Join a roll spindle to the two side plates that carry a robot's claw. All distances are from the claw's pivot, backward along the roll axis.

- The spindle has a collar, 40 across, facing forward at 98. Beyond it a 20 mm end stands 14.5 forward, with a 6 mm keyway and an M8 thread in its tip.
- The plates' inner faces are 100 apart, and the plates are 10 thick. Here they reach from 32 below the axis to 28 above it.
- A gear motor between the plates comes back to 75. Nothing may touch it.

The claw holds 147 N at 115 ahead of the pivot, and a snag there can reach 850 N. The roll drive twists with 30 N m at its peak. Outdoors; 30 a year.

Only 23 mm lie between motor and collar, so everything has to fit in one flat block, 20 thick, 100 wide and 60 high. It is sawn from 6061-T6 bar and milled on the ends, which set the plates' distance.

The block seats on the collar at 98. A washer and a sunk M8 screw clamp it from the front, in a recess 30.4 across and 5 deep, so nothing stands out toward the motor, 3 mm away. That leaves 15 of bore for a spindle end of 14.5, and the washer pulls on the block, not on the spindle.

A key takes the roll: 30 N m at 10 mm radius is 3 kN, or 86 MPa on the 2.5 × 14 mm of key in the block.

Each end has two M6 threads and two 5 mm dowel holes, 20 apart. A snag puts 86 N m on each plate, so each dowel takes 4.3 kN, about 90 MPa in the block. The screws only clamp.

The model, in CadQuery:

```python
"""Wrist block."""

import math
import cadquery as cq

SIDES = (-1, 1)  # left, right
WRIST_Y = 50
ROLL_D = 20
ROLL_KEY = 6
ROLL_KEY_TOP = 12.8
BLOCK_X, BLOCK_Z, BLOCK_SCREWS, BLOCK_DOWELS = (78, 98), (-32, 28), (-22, 18), (-12, 8)
END_WASHER_D, END_WASHER_T = 30, 5
PITCH = {3: 0.5, 4: 0.7, 5: 0.8, 6: 1, 8: 1.25, 10: 1.5, 12: 1.75, 16: 2}
LEAD_IN = 0.5
TIGHT = {d: d - 0.02 for d in (4, 5)}  # reamed holes for ISO 2338 dowels


def side_hole(profile, side, z):
    """A turned hole from (radius, depth) points, going in from one side of the block."""
    return (
        cq.Workplane("XY", origin=(sum(BLOCK_X) / 2, side * WRIST_Y, z))
        .polyline([(r, -side * depth) for r, depth in profile])
        .close()
        .revolve(360, (0, 0), (0, 1))
    )


def drilled(d, depth):
    """Blind holes that end in the drill's point."""
    return [(d / 2, depth), (0, depth + d / 2 / math.tan(math.radians(59)))]


def tapped(d, depth):
    """Blind threads, drilled three pitches deeper."""
    drill = round(d - PITCH[d] + 0.01, 1)
    return [(0, 0), (d / 2, 0), (d / 2, depth), (drill / 2, depth)] + drilled(drill, depth + 3 * PITCH[d])


def reamed(d, depth):
    """Blind dowel holes with chamfered mouths."""
    return [(0, 0), (d / 2 + LEAD_IN, 0), (d / 2, LEAD_IN)] + drilled(d, depth)


def make_wrist_block():
    length = BLOCK_X[1] - BLOCK_X[0]
    end = cq.Workplane("YZ", origin=(BLOCK_X[0], 0, 0))
    wrist = (
        end.moveTo(0, sum(BLOCK_Z) / 2)
        .rect(2 * WRIST_Y, BLOCK_Z[1] - BLOCK_Z[0])
        .moveTo(0, 0)
        .circle((ROLL_D + 0.02) / 2)
        .extrude(length)
        .faces(">X")
        .edges("%CIRCLE")
        .chamfer(LEAD_IN)
    )
    washer = cq.Workplane("YZ", origin=(BLOCK_X[0], 0, 0)).circle((END_WASHER_D + 0.4) / 2).extrude(END_WASHER_T)
    keyway = (  # DIN 6885 keyway
        cq.Workplane("YZ", origin=(BLOCK_X[0], 0, 0))
        .moveTo(0, -ROLL_KEY_TOP / 2)
        .rect(ROLL_KEY, ROLL_KEY_TOP)
        .extrude(length)
    )
    wrist = wrist.cut(washer).cut(keyway)
    for s in SIDES:
        for z in BLOCK_SCREWS:
            wrist = wrist.cut(side_hole(tapped(6, 17), s, z))
        for z in BLOCK_DOWELS:
            wrist = wrist.cut(side_hole(reamed(TIGHT[5], 11), s, z))
    return wrist


result = make_wrist_block()
```
